The arm of a plate-handling robot needs its fixed beam, from which a telescope hangs. The datum is the underside, at the rotation axis; x runs along the arm.

Two miniature rails, 334 mm long and 7 mm wide, run underneath at y = ±19 mm and must lie parallel. A post on the first slide, 15 x 5 mm, comes up through the beam at x = 6.5, y = 6.9 and travels 140 mm each way; a rubber buffer, 6 mm across and 8 long, stops its foot, which reaches from x = -20 to 20, at each end. The loop of a flat cable, 5.5 mm wide, passes at y = -2.75 to 2.75, from x = -126 to 18. The lift's bracket sits on top, x = -9 to 37, from y = 14 outward. A belt motor stands at x = -149.5 and its idler at 162.5. The clamp of the next belt is screwed on below, at x = ±4.5, y = -7.5. On top, a circuit board stands on posts at x = 115 and 157, y = ±28, and a guide for the cable on posts at x = -131 and 48. A home sensor, M5 x 0.5, looks down on the first slide at x = -167.5.

Covers leave 348 mm of length in the middle, 326 at the sides, and 84 of width. Screws hold them at x = ±90, y = ±32, and in the beam's long edges at x = ±147. Run out, the telescope bends the beam with 9 N m. 150 a year.

Straight rails matter more here than strength, so the beam is one 6061-T6 plate, 342 x 74 x 8 mm, milled from above and below out of 16 mm stock, as its lugs stand 7 mm under it, drilled in its edges and anodised. Ribs 1 mm high are milled beside both rail seats. The rails are pushed inward against them, and so lie parallel without a gauge.

The post gets a slot 300.5 x 7 mm, which leaves 1 mm on each side of it, and the cable's loop one of 144 x 12 mm. Lugs 7 mm deep at both ends hold the buffers in line with the post's foot.

Four pockets, 5 mm deep, save weight that the lift would carry. The slots part the beam into two strips that meet only at its ends, and the bracket holds one of them. Where a pocket thins this strip, it bears at worst the whole 7.6 N m: over about 200 mm³ that gives 38 MPa, still far below the alloy's yield. The corners are cut off to follow the covers.

The model, in CadQuery:

```python
"""Arm beam."""

import cadquery as cq

DRIVE_BOARD = (64, 50)
BOARD_EDGE = 4
HOOD_SCREW_X = 147
HOOD_BOSS = (90, 32)
BEAM_L = 342
BEAM_W = 74
BEAM_T = 8
MINI_Y = 19
MINI_W = 7
MINI_PITCH = 15
MINI_BLOCK_L = 22.5
MINI_SPREAD = 32
MINI_SCREW_X = [MINI_PITCH * (k + 0.5) for k in (0, 2, 4, 6, 8, 9)]  # the rails' last hole gets no screw: the slides below share these places, and there an idler's pin is in its way
RIB_H = 1
RAIL_RIB_X = (24, 136)
RAIL_RIB_W = 2
SLIDE_L = 335
SLIDE_T = 5
STAGE_STOP = (SLIDE_L - MINI_SPREAD - MINI_BLOCK_L) / 2
LANE_Y = 6.9
GRAB_SCREW = (4.5, 7.5)
POST_X = 6.5
POST_L = 15
POST_FOOT = (-20, 20)
REACH_MOTOR_X = -149.5
REACH_C = 312
BRIDGE_SCREW = (8, 24.5)
REACH_BUFFER, BUFFER_STROKE = (6, 8), 3.25  # the drive post meets a buffer so far before the blocks meet the caps; 0.7 J squeeze it by 3 mm
LUG_Y, LUG_H, LUG_AXIS = (3.2, 10.2), 7, 4  # each buffer stands endwise on a lug under the beam
ARM_BOARD_X = 136
REACH_HOME = (-167.5, 0)  # the upper slide covers this sensor over one half of its stroke, so that it tells which way home lies
FLEX_SLOT_X = (-126, 18)
GUIDE_POSTS = (-131, 48)
PITCH = {1.6: 0.35, 2: 0.4, 2.5: 0.45, 3: 0.5, 4: 0.7, 5: 0.8, 6: 1, 8: 1.25}
CLEAR = {1.6: 1.8, 2: 2.4, 2.5: 2.9, 3: 3.4, 4: 4.5, 5: 5.5, 6: 6.6}


def corners(x, y, at=(0, 0)):
    return [(at[0] + i * x, at[1] + j * y) for i in (1, -1) for j in (1, -1)]


def tapped(body, plane, places, d, deep):
    """A blind thread for a screw that goes in so deep, with its run-out and the tap drill's hole under it."""
    return (
        body.copyWorkplane(cq.Workplane(plane))
        .pushPoints(places)
        .hole(d, deep + 1.6 * PITCH[d])
        .pushPoints(places)
        .hole(d - PITCH[d], deep + 3.3 * PITCH[d])
    )


def rounded_bars(length, width, radius, places, z=0):
    """Upright cutters with rounded corners, from the height z up."""
    return (
        cq.Workplane("XY", origin=(0, 0, z))
        .pushPoints(places)
        .box(length, width, BEAM_T, centered=(True, True, False))
        .edges("|Z")
        .fillet(radius)
    )


TONGUE_SCREWS, TONGUE_DOWELS = [(x, 30) for x in (-3, 24)] + [(17, 20)], [(x, 19) for x in (-3, 26)]
MINI_SCREWS = [(i * x, j * MINI_Y) for x in MINI_SCREW_X for i in (1, -1) for j in (1, -1)]
GRAB_SCREWS = [(s * GRAB_SCREW[0], GRAB_SCREW[1]) for s in (1, -1)]
LUG_X = POST_FOOT[1] + STAGE_STOP - BUFFER_STROKE + REACH_BUFFER[1]
BRIDGE_SCREWS = corners(*BRIDGE_SCREW, (REACH_MOTOR_X, 0))


def board_holes(size, at=(0, 0)):
    return corners(size[0] / 2 - BOARD_EDGE, size[1] / 2 - BOARD_EDGE, at)


ARM_BOARD_HOLES = board_holes(DRIVE_BOARD[::-1], (ARM_BOARD_X, 0))


def rail_shoulders():
    """Under a plate: both rails are pushed inward against these, and so lie parallel."""
    edge = MINI_Y - MINI_W / 2
    return (
        cq.Workplane("XY", origin=(0, 0, -RIB_H))
        .pushPoints(corners(sum(RAIL_RIB_X) / 2, edge - RAIL_RIB_W / 2))
        .box(RAIL_RIB_X[1] - RAIL_RIB_X[0], RAIL_RIB_W, RIB_H, centered=(True, True, False))
    )


end = BEAM_L / 2
lug_y = sum(LUG_Y) / 2
lugs = (
    cq.Workplane("XY", origin=(0, 0, -LUG_H))
    .pushPoints([(s * (LUG_X + end) / 2, lug_y) for s in (1, -1)])
    .box(end - LUG_X, LUG_Y[1] - LUG_Y[0], LUG_H, centered=(True, True, False))
)
buffer_holes = cq.Workplane("YZ").center(lug_y, -LUG_AXIS).circle(3 / 2).extrude(end, both=True)

beam = (
    cq.Workplane("XY", origin=(0, 0, BEAM_T))
    .polyline([
        (-end, -15), (11 - end, -BEAM_W / 2), (end - 11, -BEAM_W / 2), (end, -15),
        (end, 15), (end - 11, BEAM_W / 2), (11 - end, BEAM_W / 2), (-end, 15),
    ])
    .close()
    .extrude(-BEAM_T)
    .edges("|Z")
    .fillet(3)
    # the drive post runs here
    .cut(rounded_bars(2 * STAGE_STOP + POST_L + 5, 7, 3.4, [(POST_X, LANE_Y)]))
    # and the flat cable's loop here
    .cut(rounded_bars(FLEX_SLOT_X[1] - FLEX_SLOT_X[0], 12, 1.7, [(sum(FLEX_SLOT_X) / 2, 2)]))
    .pushPoints([(REACH_MOTOR_X, 0)])
    .hole(2 * 8.5, BEAM_T)
    .union(rail_shoulders())
    .union(lugs)
    # pockets save weight
    .cut(rounded_bars(38, 10, 4.5, corners(64, 29.5), BEAM_T - 5))
    .pushPoints(MINI_SCREWS)
    .hole(2, BEAM_T)
    .pushPoints(BRIDGE_SCREWS + ARM_BOARD_HOLES + [(x, 0) for x in (REACH_MOTOR_X + REACH_C, *GUIDE_POSTS)])
    .hole(3, BEAM_T)
    .cut(buffer_holes)
    .pushPoints(TONGUE_SCREWS)
    .hole(4, BEAM_T)
    .pushPoints(TONGUE_DOWELS)
    .hole(2.98, BEAM_T)
    .pushPoints([REACH_HOME])
    .hole(5, BEAM_T)  # M5 x 0.5
    .pushPoints(corners(*HOOD_BOSS))
    .hole(3.8, BEAM_T)
    .pushPoints([(x, -y) for x, y in GRAB_SCREWS])
    .cboreHole(CLEAR[2], 4.3, BEAM_T - SLIDE_T, BEAM_T)
)
for s in (1, -1):
    side = cq.Plane(origin=(0, s * BEAM_W / 2, BEAM_T / 2), xDir=(1, 0, 0), normal=(0, s, 0))
    beam = tapped(beam, side, [(i * HOOD_SCREW_X, 0) for i in (1, -1)], 3, 5.5)

result = beam
```
